The front end of a combat robot's lifting arm has to slide under an opponent and keep hold of it. Use the first of the arm's three screws as datum.

- Arm: M3 screws 13 apart, in a row that slopes 14° down to the front. They pass through a slot 4.2 wide, open below and in front, whose roof is 5.7 above the row from 5 behind the datum forward; the arm ends 33 ahead of the datum.
- With the arm down, the floor is 30 below the datum.
- The robot's front plate meets the floor 24 ahead. Reach at least 50 beyond it.
- Lift: 1.36 kg at the tip; 54 N when the drive stalls.
- Ramming: 500 N rearward on the tip.
- It scrapes along the floor and is hit by steel weapons. The opponent must not slide off.
- Three a year, replaceable on its own.

Ramming governs. At the root of the tip the section is 4 x 5 mm, and 500 N acts 14 mm below it. That gives 420 MPa in bending and about 445 MPa in all. Wear steel of 450 HB yields at around 1,200 MPa and also resists scraping.

The slot asks for a 4 mm blade, but a tip that narrow finds little to lift on. So we cut the outline by laser from 8 mm plate and mill both flanks down to 4 mm. They run out along the tip, which flares to 8 mm at its end. A welded-on tip would soften the steel.

The tip reaches 58 mm past the front plate. Its underside is bevelled level with the floor, down to a 0.4 mm edge. Behind it the blade is 8.5 mm deep, with a barb 4 mm high that keeps the opponent on. Three tapped holes take the arm's screws, so no nuts are exposed.

The model, in OpenSCAD:

```openscad
/*
Fork. Plate as thick as the tip is wide; both flanks are milled down to the blade, and run out along the tip.

Origin: on the first screw's axis, in the blade's left face. x runs forward along the row of screws, 14 degrees down from level, and z to the right.
*/

$fn = 180;

eps = 0.01;
EDGE_LAND = 0.4;  // what is left of an edge that is ground level with the floor
NOSE_R = 4;
NOSE_DROP = 14;
NOSE_END = 33;
FORK_PITCH = 13;
FORK_SCREWS = [for (k = [0:2]) k * FORK_PITCH];
FORK_SCREW_D = 3;
FORK_T = 4;
BLADE_TOP = 5.5;
BLADE_BOTTOM = -3;
BARB_X = 43.5;
BARB_TOP = 9.5;
TANG_X = -5;
TANG_BOTTOM = -5;
// the blade flares to a chisel tip
TIP_AT = [61, 1.5];
TIP_DROP = 21;
TIP_L = 28;
TIP_W = 8;
TIP_ROOT_T = 5;
TIP_T = 3.3;
TIP_BEVEL = NOSE_DROP + TIP_DROP;

function unit(v) = v / norm(v);

// The points of one corner: the corner itself, or an arc if it has a radius.
function corner_points(before, corner, after) =
    let (p = [corner.x, corner.y])
    len(corner) == 2 ? [p] :
    let (
        r = corner[2],
        a = unit([before.x, before.y] - p),
        b = unit([after.x, after.y] - p),
        half = acos(a * b) / 2,
        centre = p + unit(a + b) * r / sin(half),
        start = p + a * r / tan(half) - centre,
        from = atan2(start.y, start.x),
        sweep = sign(cross(-a, b)) * (180 - 2 * half),
        steps = ceil($fn * abs(sweep) / 360)
    )
    [for (i = [0:steps]) centre + r * [cos(from + sweep * i / steps), sin(from + sweep * i / steps)]];

// A face through corners [x, y] or [x, y, radius].
module rounded_outline(corners) {
    n = len(corners);
    polygon([for (i = [0:n - 1])
        each corner_points(corners[(i + n - 1) % n], corners[i], corners[(i + 1) % n])]);
}

// A point along and above the top of the fork's tip, in the fork's own frame.
function tip(u, v) = TIP_AT + u * [cos(TIP_DROP), -sin(TIP_DROP)] + v * [sin(TIP_DROP), cos(TIP_DROP)];

// Tang, blade and tip in one; the tip's sole lies level with the floor, and a barb keeps the opponent from sliding off.
module fork_outline() {
    heel = TIP_L - (TIP_T - EDGE_LAND) / tan(TIP_BEVEL);
    rounded_outline([
        [TANG_X, TANG_BOTTOM, 2],
        [NOSE_END - NOSE_R, TANG_BOTTOM, 3],
        [NOSE_END - 1, BLADE_BOTTOM, 3],
        [each tip(0, -TIP_ROOT_T), 20],
        tip(heel, -TIP_T),
        tip(TIP_L, -EDGE_LAND),
        tip(TIP_L, 0),
        [each TIP_AT, 20],
        [BARB_X, BARB_TOP, 0.3],
        [BARB_X, BLADE_TOP, 0.5],
        [TANG_X, BLADE_TOP, 2]
    ]);
}

// Seen from above the tip: as thick as the blade, then flaring to TIP_W at TIP_L and on beyond it.
module flanks() {
    tail = TANG_X - TIP_AT.x - TIP_W;
    flare = TIP_W - FORK_T / 2;  // half the width at twice TIP_L
    polygon([
        [tail, -FORK_T / 2], [0, -FORK_T / 2], [2 * TIP_L, -flare],
        [2 * TIP_L, flare], [0, FORK_T / 2], [tail, FORK_T / 2]
    ]);
}

module fork() {
    difference() {
        intersection() {
            translate([0, 0, FORK_T / 2])
                linear_extrude(height = 2 * TIP_W, center = true)
                    fork_outline();
            translate([TIP_AT.x, TIP_AT.y, FORK_T / 2])
                rotate([90, 0, -TIP_DROP])
                    linear_extrude(height = 2 * TIP_AT.x, center = true)
                        flanks();
        }
        for (u = FORK_SCREWS)
            translate([u, 0, -eps])
                cylinder(d = FORK_SCREW_D, h = FORK_T + 2 * eps);
    }
}

fork();
```
